Ten a year are needed of the inner half of a battery box that hangs on the side of a worn power pack. It must come off by lifting 10 mm, without tools, once a thumb screw is out. That screw sits in the pack's side, with its 12 mm head 0.1 mm above this part's top, and keeps knocks from lifting the box off. Four studs stand out of the pack's side: shoulders 6 mm across, heads 10 mm across and 2 mm high, with 1.7 mm under each head. From the middle of the box they lie at x ±25 and at z −84 and +111. The battery measures 78 × 58 × 252 mm and weighs 1.75 kg, and a 4 mm foam pad behind it keeps it off the stud heads; the whole box weighs about 2.3 kg. A 0.5 mm sheet cover goes over this part, and together they may measure 98 × 272 mm and stand 68 mm off the pack. The cover's M3 screws enter from both sides, 9 mm off the pack, at z ±100. Two 5.5 mm leads and a handle with two M3 threads, 36 mm apart, go on top. The pack is carried through dust and knocks.

The studs leave 1.7 mm under their heads, so 1.5 mm sheet slides behind them with 0.2 mm of play. I use 5052-H32, which takes a 1.5 mm inside bend without cracking. The blank is laser-cut, deburred by hand and folded on the brake, which suits ten a year.

Four keyholes do the hanging. Each has an 11 mm entry for the head, and a 6.4 mm slot that runs 10 mm up from it. Take out the thumb screw, lift the box 10 mm, and all four heads face their entries.

Top and bottom are folded out 66.5 mm, so the battery stands on the bottom and the cover has something to close on. They also keep the dust out, but for the 0.3 mm a side that the cover needs to slide on. The cover's sides are 97 mm apart, so all the sheet beyond the lips' ends, top and bottom included, is 96.4 mm wide. At 90.2 mm it would clear the lips' bends without a cut, but leave a 3.4 mm slit along each side edge. A relief cut 1 mm wide and 3.1 mm deep at each end of both lips lets them bend without tearing the sheet beyond. These cuts lie against the pack's side. The space inside is 267 mm high, which leaves 15 mm above the battery for its leads. Two lips, 14 mm high, run up the sides and hold press-in M3 nuts for the cover. They are bent first, while the ends are still out of the brake's way, with a punch no longer than the lips, so the wider sheet beyond them stays flat. A 90 mm punch then passes between the lips and folds the ends. The top has two 12.3 mm holes for lead grommets, and two for the handle.

The model, in FreeCAD:

```python
"""Battery tray. y = 0 lies on the pack's side; top and bottom close the box but for 0.3 mm at each side, two lips take the cover's nuts. The whole box lifts off its keyholes."""

import FreeCAD as App
import Part
from FreeCAD import Vector
from math import sqrt

PACK_HEIGHT = 507
PACK_HALF = 155
SKIN = 1
PILLAR = 10
PILLARS = [(s * y, z) for y, z in ((PACK_HALF - SKIN - PILLAR / 2, 55), (PACK_HALF - SKIN - PILLAR / 2, 250), (100, PACK_HEIGHT - SKIN - PILLAR / 2)) for s in (-1, 1)]
PILLAR_SCREWS = (-23, -73)
BOX_X, BOX_Z, BOX_LENGTH, BOX_DEPTH, BOX_HEIGHT, BOX_SHEET, BOX_LIP = -48, 139, 98, 68, 272, 0.5, 14
TRAY_SHEET, TRAY_TOP = 1.5, BOX_HEIGHT / 2 - BOX_SHEET - 0.3
BOX_SCREW_Y, BOX_SCREW_Z = 9, (-100, 100)
BOX_LEADS = (-28, 28)
HANDLE_Y = (16, 52)
BOX_STUD, BOX_STUD_HEAD, BOX_LIFT = 6, 10, 10  # a box hangs by keyholes on four studs
CLINCH = {3: (4.2, 6.3, 1.5), 4: (5.4, 7.9, 2)}  # hole, body, height
CLEAR = {3: 3.4, 4: 4.5, 5: 5.5, 6: 6.6, 8: 9}
X = Vector(1, 0, 0)
Y = Vector(0, 1, 0)
Z = Vector(0, 0, 1)


def channel(half, height, length, thickness, radius):
    """A strip bent to a U, open towards +y and centred along z; radius is the inside one."""
    a, b = half, half - thickness
    corners = [(-a, 0), (a, 0), (a, height), (b, height), (b, thickness), (-b, thickness), (-b, height), (-a, height), (-a, 0)]
    section = Part.Face(Part.makePolygon([Vector(x, y, -length / 2) for x, y in corners]))
    strip = section.extrude(Z * length)
    for y, bend in ((0, thickness + radius), (thickness, radius)):
        edges = [e for e in strip.Edges if abs(e.CenterOfMass.z) < 1e-4 and abs(e.CenterOfMass.y - y) < 1e-4]
        strip = strip.makeFillet(bend, edges)
    return strip


def keyhole(x, z, thickness):
    """The opening for a stud that comes to rest at (x, z), with room for its head below."""
    s, head = BOX_STUD / 2 + 0.2, BOX_STUD_HEAD / 2 + 0.5
    low, high = z - BOX_LIFT, z - 0.2
    neck = low + sqrt(head**2 - s**2)
    a, b = Vector(x - s, 0, neck), Vector(x + s, 0, neck)
    c, d = Vector(x + s, 0, high), Vector(x - s, 0, high)
    edges = [
        Part.Arc(a, Vector(x, 0, low - head), b).toShape(),
        Part.LineSegment(b, c).toShape(),
        Part.Arc(c, Vector(x, 0, high + s), d).toShape(),
        Part.LineSegment(d, a).toShape(),
    ]
    return Part.Face(Part.Wire(edges)).extrude(Y * thickness)


def holes(spots, way, d, depth):
    return [Part.makeCylinder(d / 2, depth, Vector(*at), way) for at in spots]


BOX_STUDS = [(x - BOX_X, z - BOX_Z) for x in PILLAR_SCREWS for _, z in PILLARS[:4:2]]

t, r = TRAY_SHEET, 1.5
wide, deep = BOX_LENGTH - 2 * BOX_SHEET, BOX_DEPTH - BOX_SHEET - 1

tray = channel(TRAY_TOP, deep, wide - 2 * 0.3, t, r)  # just clear of the cover's sides
tray.rotate(Vector(0, 0, 0), Y, 90)

root = wide / 2 - t - r - 0.4
for x in (-wide, root):  # room for each lip, and for a relief cut 1 mm wide at both its ends
    tray = tray.cut(Part.makeBox(wide - root, t, 242, Vector(x, 0, -121)))
tray = tray.fuse(channel(wide / 2, BOX_LIP, 240, t, r)).removeSplitter()

cuts = [keyhole(x, z, t) for x, z in BOX_STUDS]
for way in (-1, 1):
    cuts += holes([(way * wide / 2, BOX_SCREW_Y, z) for z in BOX_SCREW_Z], X * -way, CLINCH[3][0], t)
cuts += holes([(x, BOX_DEPTH / 2, TRAY_TOP) for x in BOX_LEADS], -Z, 12.3, t)
cuts += holes([(0, y, TRAY_TOP) for y in HANDLE_Y], -Z, CLEAR[3], t)
tray = tray.cut(cuts).removeSplitter()

result = tray
Part.show(result)
```
